This plate caps a gantry column and carries the rail that runs over it. The column is a 100 mm square mild steel tube with a 10 mm wall, centred below and joined for good. The rail is 80 mm wide, flat underneath, and lies across the centre.

A clamp holds the rail on each side. Each clamp is 70 mm long, reaches from 40 to 66 mm off the rail's middle, and is 22.8 mm high. It stands on its outer 5 mm, hooks the rail's side, and has two holes for M8, 54 mm from the rail's middle and 46 mm apart. The screws must go in from above, as the tube wall is in the way below.

Worst load: 1.1 kN down, and 740 N sideways acting 140 mm above the plate. Painted machinery indoors; 200 a year.

Screws from above with no room for nuts mean threads in the plate itself. At 15 mm thick, an M8 x 35 screw passes the 22.8 mm clamp and still has 12.2 mm of thread, one and a half diameters, without coming out below beside the weld.

The side load tips the rail with 740 × 0.14 = 104 Nm. That lifts the clamped edge with 104/0.08 = 1.3 kN. The clamp levers on its foot, 9.5 mm beyond the screws, so its two screws share 1.3 × 23.5/9.5 = 3.2 kN. M8 takes that easily.

The plate is 136 mm across the rail, 2 mm more than the clamps need on each side, and 116 mm along it, which leaves a ledge round the tube for a fillet weld. S235 welds to the column without trouble. The blank is laser cut and tumbled. The four threads are cut only after welding, so that heat and spatter can't spoil them. Their 6.8 mm core holes come out below just 0.6 mm from the tube, where the fillet would lie, so the weld is left out for 10 mm to either side of each hole's middle. Drill and tap then meet no weld, and the 300 mm of it that remain are ample for this load.

The model, in build123d:

```python
"""Head plate."""

from dataclasses import dataclass
from build123d import *

UP = (0, 0, 1)
DOWN = (0, 0, -1)
ON_BASE = (Align.CENTER, Align.CENTER, Align.MIN)
HEAD_W = 136
HEAD_L = 116
HEAD_T = 15
TOE_BOLT = 54
TOE_PITCH = 46
CORE = {3: 2.5, 4: 3.3, 5: 4.2, 6: 5, 8: 6.8, 10: 8.5, 12: 10.2}
POINT = 0.3  # length of a 118 degree drill point, in diameters


@dataclass
class Holes:
    """Like holes that start at points and run along one direction."""

    points: list
    along: tuple
    d: float
    depth: float
    blind: bool = False
    thread: float = 0
    thread_depth: float = 0
    seat_d: float = 0
    seat_depth: float = 0
    sink_d: float = 0
    reamed: bool = False
    fine_pitch: float = 0


def tapped(m, points, along, depth):
    return Holes(points, along, CORE[m], depth, thread=m, thread_depth=depth)


def corners(width, height, x=0, y=0):
    return [(x + i * width / 2, y + j * height / 2) for i, j in ((-1, -1), (1, -1), (1, 1), (-1, 1))]


def on_top(z, points):
    return [(x, y, z) for x, y in points]


def spot(origin=(0, 0, 0), z=UP, x=None):
    """A place, by its origin and the ways in which its Z and X axes point."""
    return Plane(origin, x_dir=x, z_dir=z).location


def drill(*patterns):
    for h in patterns:
        mouths = [spot(point, h.along) for point in h.points]
        with Locations(*mouths):
            for d, depth in ((h.seat_d, h.seat_depth), (h.thread, h.thread_depth), (h.d, h.depth)):
                if d:
                    Cylinder(d / 2, depth, align=ON_BASE, mode=Mode.SUBTRACT)
            if h.sink_d:
                Cone(h.sink_d / 2, h.d / 2, (h.sink_d - h.d) / 2, align=ON_BASE, mode=Mode.SUBTRACT)
        if h.blind:
            with Locations(*[mouth * Pos(0, 0, h.depth) for mouth in mouths]):
                Cone(h.d / 2, 0, POINT * h.d, align=ON_BASE, mode=Mode.SUBTRACT)


def outline(points, radius=0):
    with BuildSketch() as sketch:
        turn = sum(a[0] * b[1] - a[1] * b[0] for a, b in zip(points, [*points[1:], points[0]]))
        Polygon(*(points if turn > 0 else points[::-1]), align=None)
        if radius:
            fillet(sketch.vertices(), radius)
    return sketch.sketch


def rectangle(width, height, radius=0, x=0, y=0):
    return outline(corners(width, height, x, y), radius)


def plate(shape, thickness, *patterns, windows=()):
    with BuildPart() as part:
        extrude(shape, thickness)
        for window in windows:
            extrude(window, thickness, mode=Mode.SUBTRACT)
        drill(*patterns)
    return part.part


HEAD_THREADS = tapped(8, on_top(HEAD_T, corners(2 * TOE_BOLT, TOE_PITCH)), DOWN, HEAD_T)

result = plate(rectangle(HEAD_W, HEAD_L, 5), HEAD_T, HEAD_THREADS)
```
